A folding treadmill needs one small bracket that holds either a wheel or the eye of a gas strut on an M8 cross bolt. Each machine has six, so 120,000 are needed a year.

- Bolt axis: 26 mm from the mounting face.
- Wheel: 44 mm diameter, 20 mm wide, its edges rounded 1.5 mm. It must stand out at least 8 mm beyond the bracket toward the floor.
- Strut eye: 20 mm wide, on a 20.6 mm long sleeve that the bolt clamps. A 32 mm thick body starts 24 mm from the eye's centre and swings through 79 degrees. At the strut's other eye a 26 mm thick body starts 22 mm from the centre and stays within 33 degrees of straight out.
- Mounting places, all steel: 10 mm inside the open end of a tube that is 27 mm wide inside; under a 25 mm wide tube; on tube faces 25 and 30 mm high.
- Load: 1,800 N from a wheel under a running user, 1,000 N from the strut.
- Indoors, with sweat and dust.

Two legs and a base are all this needs, so I press a U from 2.5 mm S235 steel and weld it on. At 120,000 a year a die pays for itself.

The tube end limits the outside width. A 27 mm bracket would have no clearance in the 27 mm opening, and with ordinary tolerances many would not go in. I make it 26 mm, which leaves 0.5 mm on each side in the tube. Between the legs there are 21 mm: 0.5 mm on each side of the wheel, and room for the clamped sleeve. The wheel clears the inside of the base by 1.5 mm.

The wheel's edges need room at the bends too. In 3 mm steel with a 3 mm inside radius, a wheel that drifts sideways would rub its edge on a bend before its side met the leg. With 2.5 mm steel and a 2.5 mm inside radius, its side meets the leg first.

At the tube ends the bolt also clamps a plastic cap over the wheel, and the cap's ribs bear on the outside of the legs. I ask the cap's designer to set these ribs for a 26 mm bracket, which is 0.5 mm further in on each side than for a 27 mm one.

The legs narrow from 30 mm toward a rounded tip 11 mm past the bolt axis. The tread therefore stands out 11 mm, and above their lowest 9 mm the legs stay within 23 mm of the axis, clear of the strut's 32 mm body. Toward the 26 mm body they reach only 12 mm. The 8.5 mm holes keep 6.75 mm of steel to the tip. Bearing pressure is 1,800 / (2 x 2.5 x 8) = 45 MPa, which is low.

The bends have a 2.5 mm inside radius, and the base has a 5 mm hole in its middle.

The part in OpenSCAD (millimetres):

```openscad
// Fork.

$fn = 96;

M8 = 8.5;
FORK_EYE = 26;

// a pressed U
t = 2.5;
width = 26;  // 0.5 mm of room on each side in the tube end
leg = [[15, 9], [10.5, FORK_EYE + 11], [-10.5, FORK_EYE + 11], [-15, 9]];  // its corners (x, height)
leg_radius = 10;
base_hole = 5;

end = leg[0][0];
top = leg[1][1];
eps = 0.01;

// the outline seen along Y, rounded at the top only
module outline() {
    hull() {
        translate([-end, 0]) square([2 * end, leg[0][1]]);
        offset(r = leg_radius) offset(delta = -leg_radius)
            polygon(concat([[-end, 0], [end, 0]], leg));
    }
}

// a rectangle that stands on y = 0, with its bottom corners rounded
module trough(w, h, r) {
    hull() {
        for (x = [-1, 1]) translate([x * (w / 2 - r), r]) circle(r);
        translate([-w / 2, r]) square([w, h - r]);
    }
}

// the U seen along X
module section() {
    difference() {
        trough(width, top + 1, 2 * t);
        translate([0, t]) trough(width - 2 * t, top, t);
    }
}

difference() {
    intersection() {
        rotate([90, 0, 0]) linear_extrude(width + 2, center = true) outline();
        rotate([90, 0, 90]) linear_extrude(2 * end + 2, center = true) section();
    }

    // eye
    translate([0, 0, FORK_EYE]) rotate([90, 0, 0])
        cylinder(d = M8, h = width + 2, center = true);

    // base
    translate([0, 0, -eps]) cylinder(d = base_hole, h = t + 1 + eps);
}
```
